Needed: the fixed ring that holds a hollow gear reducer in a robot joint and carries its output on crossed rollers. Depths are from the front face, angles from one host bolt, counter-clockwise seen from the front.

- Host: 110 H7 bore, twelve M4 bolts on 102 mm, passing right through.
- Rollers: 5 mm thick, 4.7 mm long, on an 86.5 mm circle at 10 mm depth, up to 560 N each. The inner ring is undivided and 85 mm across.
- Seal: 94 mm outside, 4 mm wide, flush with the front.
- A flexible gear's flange seats 17 mm deep. Inside 90 mm it is thin and must move freely.
- A cover behind it brings four M3 screws on 102 mm, first at 10 degrees. Its lip reaches 2.5 mm over the ring's outside and centres cover and flange there. Flange and cover both have a 3.1 mm locating hole on 100 mm at 75 degrees.
- The rear joint must hold grease.
- 2,000 a year.

The ring is a bearing race first, so it is 100Cr6, turned, drilled, hardened and ground.

Splitting it would let the rollers in, but less than 2 mm lies between the track's root and the host's bolt holes, too little for a pilot that keeps two halves true. The ring stays whole, and the rollers enter through a radial hole. A roller measures 6.9 mm across its corners, so the hole is 8 mm. It lies at 75 degrees, midway between two bolts, and is countersunk so that its plug has a stop.

A 3 mm reamed hole from the rear crosses it on the 100 mm circle. One pin there locks the plug and, standing out, sets the angle of flange and cover; the cover's lip centres them.

At the rear the 88 mm bore opens with a 1 mm chamfer to 90 mm, which frees the thin flange. An O-ring groove from 92 to 95 mm seals inside the bolts. The filling hole and the pin's hole lead round it, so the plug is set in sealant. The seal's seat leaves 1.75 mm to the bolt holes.

The model, in CadQuery:

```python
"""Hollow 25 outer ring."""

import math
import cadquery as cq

EDGE = 0.3  # usual chamfer
PITCH = {3: 0.5}  # ISO metric coarse
CLEARANCE = {4: 4.5}  # ISO 273
DRILL_POINT = 140
GROOVE_W = 1.5
GROOVE_DEPTH = 0.8
ROLLER_PLAY = 0.01  # graded rollers take it up to a light preload
PLUG_SEAT = 1.2
PIN_STANDS = 4
RELIEF_W, RELIEF_DEPTH = 0.9, 0.2  # grinding relief at the root of a track
SEAL_CORNER = 0.5
HOLE_EDGE = 0.2  # chamfer at the mouth

# z = 0 is the outer ring's face; the output lies toward +z.
body_d, body_edge, ring_z = 110, 0.8, -17  # h7, for the host's bore
fixing_circle, fixing_count, fixing_screw = 102, 12, 4
seal_d, seal_z = 94, -4
track_d, track_z, roller, gap = 86.5, -10, 5, 1.5
fill_d, fill_angle, pin_circle, pin = 8, 75, 100, (3, 18)
join_count, join_screw, join_thread = 4, 3, 6.5
rear_first = 10
brim_bore, brim_groove_d = 90, 92

outer_d = track_d + gap
depth = (roller + ROLLER_PLAY) / math.sqrt(2)  # from a roller's middle to the root


def turned(outline):
    """Solid of revolution about z. Corners are (diameter, z)."""
    points = [(d / 2, z) for d, z in outline]
    return cq.Workplane("XZ").polyline(points).close().revolve(360, (0, 0, 0), (0, 1, 0))


def at(*corners):
    """Picks the circular edges that lie at the given (diameter, z)."""
    return lambda e: any(abs(e.radius() - d / 2) < 1e-3 and abs(e.Center().z - z) < 1e-3 for d, z in corners)


def rear_holes(count, circle, first, wall):
    """Blind holes drilled from the rear face. The wall's corners are (diameter, depth)."""
    d = wall[0][0]
    drill_d, drill_depth = wall[-1]
    point = drill_d / 2 / math.tan(math.radians(DRILL_POINT / 2))
    hole = turned([(0, 0), (d + 2 * HOLE_EDGE, 0), (d, HOLE_EDGE), *wall, (0, drill_depth + point)]).val()
    return (
        cq.Workplane("XY", origin=(0, 0, ring_z))
        .polarArray(circle / 2, first, 360, count)
        .eachpoint(lambda place: hole.moved(place), useLocalCoordinates=True)
    )


# Both flanks of the 90 degree track and the relief between them
flank_d = track_d + 2 * depth - RELIEF_W
relief_d = track_d + 2 * (depth + RELIEF_DEPTH)
groove = [
    (outer_d, track_z - depth + gap / 2),
    (flank_d, track_z - RELIEF_W / 2),
    (relief_d, track_z - RELIEF_W / 2),
    (relief_d, track_z + RELIEF_W / 2),
    (flank_d, track_z + RELIEF_W / 2),
    (outer_d, track_z + depth - gap / 2),
]

ring = (
    turned([(body_d, 0), (body_d, ring_z), (outer_d, ring_z), *groove, (outer_d, seal_z), (seal_d, seal_z), (seal_d, 0)])
    .edges("%CIRCLE").filter(at((outer_d, ring_z))).chamfer((brim_bore - outer_d) / 2)  # the rear chamfer leaves the hat's diaphragm free
    .edges("%CIRCLE").filter(at((body_d, 0))).chamfer(body_edge)
    .edges("%CIRCLE").filter(at((seal_d, seal_z))).fillet(SEAL_CORNER)
    .edges("%CIRCLE").filter(at((body_d, ring_z), (seal_d, 0))).chamfer(EDGE)
    .edges("%CIRCLE").filter(at((outer_d, seal_z))).chamfer(HOLE_EDGE)
)

# O-ring groove
ring = ring.cut(
    cq.Workplane("XY", origin=(0, 0, ring_z))
    .circle(brim_groove_d / 2 + GROOVE_W)
    .circle(brim_groove_d / 2)
    .extrude(GROOVE_DEPTH)
)

# Fixing holes
fixing_d = CLEARANCE[fixing_screw]
ring = (
    ring.faces(">Z").workplane(origin=(0, 0, 0))
    .polarArray(fixing_circle / 2, 0, 360, fixing_count)
    .cskHole(fixing_d, fixing_d + 2 * HOLE_EDGE, 90)
)

# Rear screw holes, tapped
drill_d = join_screw - PITCH[join_screw]
drill_depth = join_thread + 2 * PITCH[join_screw]
ring = ring.cut(
    rear_holes(
        join_count, fixing_circle, rear_first,
        [(join_screw, join_thread), (drill_d, join_thread), (drill_d, drill_depth)],
    )
)

# Plug pin hole, reamed
pin_depth = pin[1] - PIN_STANDS + 0.2
ring = ring.cut(rear_holes(1, pin_circle, fill_angle, [(pin[0], pin_depth + 1)]))

# The countersunk radial hole through which a one-piece bearing takes its rollers
seat_r = body_d / 2 - PLUG_SEAT
fill_hole = (
    turned([
        (0, 0),
        (fill_d, 0),
        (fill_d, seat_r),
        (fill_d + 4 * PLUG_SEAT, seat_r + 2 * PLUG_SEAT),
        (0, seat_r + 2 * PLUG_SEAT),
    ])
    .rotate((0, 0, 0), (0, 1, 0), 90)
    .rotate((0, 0, 0), (0, 0, 1), fill_angle)
    .translate((0, 0, track_z))
)

result = ring.cut(fill_hole)
```
